This part joins a 100 mm chuck to the spindle of a drill-grinding head and carries the follower pins that run on a cam behind it.

Take the chuck's back face as datum. The chuck has a 72 mm recess, free for 3.5 mm of depth, and three M6 threads on an 84 mm circle. Its screws come from behind, with 12 mm washers. The spindle's nose is 40.04 mm in diameter and 16 mm long; its 44.97 mm shoulder stands 13.5 mm behind the datum.

The pins screw in from behind, at the level of the shoulder. They have M5 shanks 5.5 mm long and hexagons 7 mm across flats. They go on a 63 mm circle for drills or a 54 mm circle for countersinks, and each circle must suit 1, 2, 3, 4 or 6 evenly spaced pins.

Grinding thrust is 100 N, the return spring pulls up to 86 N, and the crank gives 1.7 N m. The chuck must run true. Dusty surroundings; make 500 a year.

Everything here is concentric, so the flange is turned from C45. Bore and register belong together and are cut in one holding, so that the chuck runs true.

The register is 71.98 mm, 0.02 less than the recess, and 3 mm deep. The 40 mm bore is pressed on the nose with 0.04 mm of interference.

Eight stations on each circle, at 0, 60, 90, 120, 180, 240, 270 and 300°, cover all five pin counts. The inner ring is turned by 15°. In line, the two rings would be 4.5 mm apart and their M5 holes would run into each other; turned, the centres are 8.8 mm apart and even the hexagons clear.

The pins stand on a raised step, 5 mm above an 8.5 mm plate. Their hexagons reach a radius of 31.5 + 4.04 = 35.5 mm, so the step is 71.5 mm across. The chuck washers start at 42 - 6 = 36 mm and just clear it. The pin threads are 7 mm deep and blind, which keeps grit from passing through to the chuck.

CAD program (build123d, mm):

```python
"""Flange."""

from math import cos, radians, sin
from build123d import *

PITCHES = {3: 0.5, 4: 0.7, 5: 0.8, 6: 1, 8: 1.25, 10: 1.5, 12: 1.75}
FLANGE_T = 8.5
STEP_D = 71.5
STEP_H = 5
REGISTER_L = 3
NOSE_D = 40
STATIONS, PIN_RINGS = (0, 60, 90, 120, 180, 240, 270, 300), [(31.5, 0), (27, -15)]  # 1, 2, 3, 4 or 6 flutes
PIN_HOLE_DEPTH = 7
CHUCK_D = 100
RECESS_D = 72
BOLT_CIRCLE = 84
REGISTER_D = RECESS_D - 0.02
BOLT_ANGLES = (0, 120, 240)
UP = (Align.CENTER, Align.CENTER, Align.MIN)


def polar(r, angle, *z):
    return (r * cos(radians(angle)), r * sin(radians(angle)), *z)


def rod(d, z0, z1, mode=Mode.ADD):
    with Locations((0, 0, min(z0, z1))):
        Cylinder(d / 2, abs(z1 - z0), align=UP, mode=mode)


def bore(d, z0, z1):
    rod(d, z0, z1, Mode.SUBTRACT)


def core(m):
    """Tap drill of a metric coarse thread."""
    return round(m - PITCHES[m] + 0.01, 1)


def tapped(m, depth):
    """A blind tapped hole under each current place, drilled two pitches deeper."""
    bore(m, 0, -depth)
    bore(core(m), 0, -depth - 2 * PITCHES[m])


def rims(*circles):
    """The current part's edges that lie on these (diameter, z) circles about z."""
    return [e for e in edges().filter_by(GeomType.CIRCLE) for d, z in circles
            if abs(e.radius - d / 2) < 1e-4 and (e.arc_center - Vector(0, 0, z)).length < 1e-4]


def pin_holes():
    return [polar(r, a + turn) for r, turn in PIN_RINGS for a in STATIONS]


top = FLANGE_T + STEP_H
with BuildPart() as flange:
    rod(REGISTER_D, -REGISTER_L, 0)
    rod(CHUCK_D, 0, FLANGE_T)
    rod(STEP_D, FLANGE_T, top)
    bore(NOSE_D, -REGISTER_L, top)
    chamfer(rims((REGISTER_D, -REGISTER_L), (CHUCK_D, 0), (CHUCK_D, FLANGE_T), (STEP_D, top), (NOSE_D, top)), 0.6)
    with PolarLocations(BOLT_CIRCLE / 2, len(BOLT_ANGLES)):
        bore(6.6, 0, FLANGE_T)
    with Locations(*[(x, y, top) for x, y in pin_holes()]):
        tapped(5, PIN_HOLE_DEPTH)

result = flange.part
```
